Design the removable back half of a robotic hand's forearm. It comes off to reach five air tubes while the front half stays standing and carries the hand.

Take the stand's centreline at the forearm's foot as datum, x forward. The skin tapers from 73 wide with R21 corners, back at x = -34.5, to 54 wide and nearly square at z = 91.5, where the palm's shoulder sits. The halves part at x = -14.

Four M3 wrist screws, at x = -22 and z = 77.5 and 86.5 on each flank, go through this half and the front half's tabs into inserts in the palm's tongue. Those tabs lie 2.8 mm inside the skin, but only 2.5 mm at the boss round each screw. At the foot, one M3 screw per flank, at x = -2.5 and z = 7, already holds the front half. Between that half's 2.5 mm wall and the base's ear is a 2.6 mm slot where this part can be clamped too. Each screw pulls 200 N. Only the front half may seat the palm. Five a year.

The foot screws are in place before this half arrives, so plain holes there would not work. Two tabs, 2 mm thick, reach forward into the slots and end in forks, with 3.6 mm openings that slide round the screws. A 7 mm boss on both faces thickens each tab to 2.4 mm. That leaves 0.2 mm for sliding, which the screw closes without bending the flank far.

The shell is a PLA print with a 2.5 mm wall, made lying on its back so that the layers run along the forearm. Supports carry the start of its round corners.

The wrist holes are 4 mm, to absorb the scatter between prints, and need washers under the heads. The top edge stops 0.5 mm below the palm's shoulder, so it can't lift the palm off the front half. Shallow lead-ins inside the flanks guide it over the front half's tabs.

The model, in build123d:

```python
"""Rear shell. Its tabs are forks that slide in round the foot screws, so that it goes on and comes off while the front shell stands."""

import math
from build123d import *

COLLAR_BACK, COLLAR_FRONT = -34.5, 29
COLLAR_W = 73
COLLAR_R = 21
FOREARM_H = 91.5
WRIST_BACK, WRIST_FRONT = COLLAR_BACK, -9
WRIST_W = 54
WRIST_R = 1.5
SEAM = -14
SEAM_GAP = 0.3
WRIST_GAP = 0.5  # the front shell alone seats the palm; the rear shell ends this far under the shoulder and the back cover
SHELL_WALL = 2.5
TAB_T = 2  # each shell reaches under the other with two tabs
TAB_ROOT, TAB_RAMP = 6, 3
TAB_NOSE = 3  # length of the lead-ins on the tabs' ends and inside the rear shell's flanks
FOOT_TAB_END, FOOT_TAB_H = 3.5, 13
PLAY = 0.3  # at each face of printed pieces that slide together
TAB_BOSS, TAB_BOSS_RAMP = 7, 1.5  # round each screw; it fills the play on both faces of the tab, so that the screw clamps a solid stack
FOOT_PLAY = 0.2
WRIST_HOLE, FOOT_HOLE = 4, 3.6  # for M3, wide enough for the scatter of the prints; washers cover those at the wrist
CORE_INSET = SHELL_WALL + TAB_T + 2 * PLAY  # flanks of the collar's ears and the palm's tongue
FOOT_SCREW = (-2.5, 7)  # x, z
WRIST_SCREW_X = -22
WRIST_SCREW_Z = (FOREARM_H - 5, FOREARM_H - 14)
SIDE_LEAN = math.atan((COLLAR_W - WRIST_W) / 2 / FOREARM_H)
LEAD_IN = 0.3


def side_screw(x, z, side, depth=0.0):
    """A screw's seat on the forearm's leaning flank, or that far under it."""
    normal = Vector(0, side * math.cos(SIDE_LEAN), math.sin(SIDE_LEAN))
    return Plane(Vector(x, side * (COLLAR_W / 2 - z * math.tan(SIDE_LEAN)), z) - normal * depth, (1, 0, 0), normal).location


def foot_screws(depth=0.0):
    return [side_screw(*FOOT_SCREW, side, depth) for side in (-1, 1)]


def wrist_screws(depth=0.0):
    return [side_screw(WRIST_SCREW_X, z, side, depth) for side in (-1, 1) for z in WRIST_SCREW_Z]


def forearm_section(z, inset):
    """The forearm's outline at height z, that far inside its skin."""
    share = z / FOREARM_H
    foot, wrist = (COLLAR_BACK, COLLAR_FRONT, COLLAR_W, COLLAR_R), (WRIST_BACK, WRIST_FRONT, WRIST_W, WRIST_R)
    back, front, width, radius = (a + (b - a) * share for a, b in zip(foot, wrist))
    with BuildSketch(Plane.XY.offset(z)) as outline:
        with Locations(((back + front) / 2, 0)):
            RectangleRounded(front - back - 2 * inset, width - 2 * inset, max(radius - inset, PLAY))
    return outline.sketch


def forearm_loft(inset=0.0):
    with BuildPart() as forearm:
        loft([forearm_section(0, inset), forearm_section(FOREARM_H, inset)], ruled=True)
    return forearm.part


def flank_section(x, inset):
    """The forearm's two flat flanks seen from the front, that far inside them."""
    foot, wrist = (w / 2 - inset / math.cos(SIDE_LEAN) for w in (COLLAR_W, WRIST_W))
    with BuildSketch(Plane.YZ.offset(x)) as section:
        Polygon((-foot, 0), (foot, 0), (wrist, FOREARM_H), (-wrist, FOREARM_H), align=None)
    return section.sketch


def between_flanks(inset):
    with BuildPart() as wedge:
        extrude(flank_section(0, inset), amount=COLLAR_W, both=True)
    return wedge.part


def tabs(side, end, edge, height):
    """A pair of tabs that grow out of the front (1) or rear (-1) shell's flanks, along its upper or lower edge, and reach under the other shell."""
    start, inside = SEAM + side * TAB_ROOT, SHELL_WALL + PLAY + TAB_T
    with BuildPart() as pair:
        with BuildSketch(Plane.XZ):
            Polygon((start, edge), (end + side * TAB_NOSE, edge), (end, edge - side * 2 * LEAD_IN), (end, edge - side * height),
                    (start, edge - side * height + end - start), align=None)
        extrude(amount=COLLAR_W, both=True)
        add(forearm_loft(SHELL_WALL / 2), mode=Mode.INTERSECT)
        add(between_flanks(inside), mode=Mode.SUBTRACT)
        loft([flank_section(start, SHELL_WALL - PLAY), flank_section(start - side * TAB_RAMP, inside + PLAY)], mode=Mode.SUBTRACT)  # ramp at the root
        with BuildPart(mode=Mode.SUBTRACT):  # room for the other shell's wall
            with Locations((SEAM + side * SEAM_GAP / 2, 0, 0)):
                Box(COLLAR_W, 2 * COLLAR_W, FOREARM_H, align=(Align.MAX if side > 0 else Align.MIN, Align.CENTER, Align.MIN))
            add(between_flanks(SHELL_WALL + PLAY), mode=Mode.SUBTRACT)
    return pair.part


def tab_bosses(places, play):
    """A boss through the tab at each of these places, with a shallow lead-in on both faces."""
    crest, foot, length = TAB_BOSS / 2, TAB_BOSS / 2 + TAB_BOSS_RAMP, CORE_INSET - SHELL_WALL - play
    with BuildPart() as boss:
        with BuildSketch(Plane.XZ):
            Polygon((0, 0), (crest, 0), (foot, -PLAY), (foot, PLAY - length), (crest, -length), (0, -length), align=None)
        revolve(axis=Axis.Z)
    return [place * boss.part for place in places]


def half_shell(side):
    with BuildPart() as shell:
        add(forearm_loft())
        add(forearm_loft(SHELL_WALL), mode=Mode.SUBTRACT)
        split(bisect_by=Plane.YZ.offset(SEAM + side * SEAM_GAP / 2), keep=Keep.TOP if side > 0 else Keep.BOTTOM)
    return shell.part


fork, mouth = FOOT_TAB_END - FOOT_SCREW[0], FOOT_HOLE / 2 + 2 * LEAD_IN
with BuildPart() as shell:
    add(half_shell(-1))
    split(bisect_by=Plane.XY.offset(FOREARM_H - WRIST_GAP), keep=Keep.BOTTOM)
    loft([flank_section(SEAM - TAB_NOSE, SHELL_WALL), flank_section(SEAM, SHELL_WALL - LEAD_IN)], mode=Mode.SUBTRACT)  # lead-in
    add(tabs(-1, FOOT_TAB_END, 0, FOOT_TAB_H))
    add(tab_bosses(foot_screws(SHELL_WALL + FOOT_PLAY), FOOT_PLAY))
    with Locations(*wrist_screws()):
        Cylinder(WRIST_HOLE / 2, 2 * CORE_INSET + 1, mode=Mode.SUBTRACT)
    with BuildSketch(*foot_screws()):
        SlotCenterPoint((fork, 0), (0, 0), FOOT_HOLE)
        Polygon((fork - mouth, 0), (fork, -mouth), (fork, mouth), align=None)
    extrude(amount=-CORE_INSET - 1, mode=Mode.SUBTRACT)

result = shell.part
```
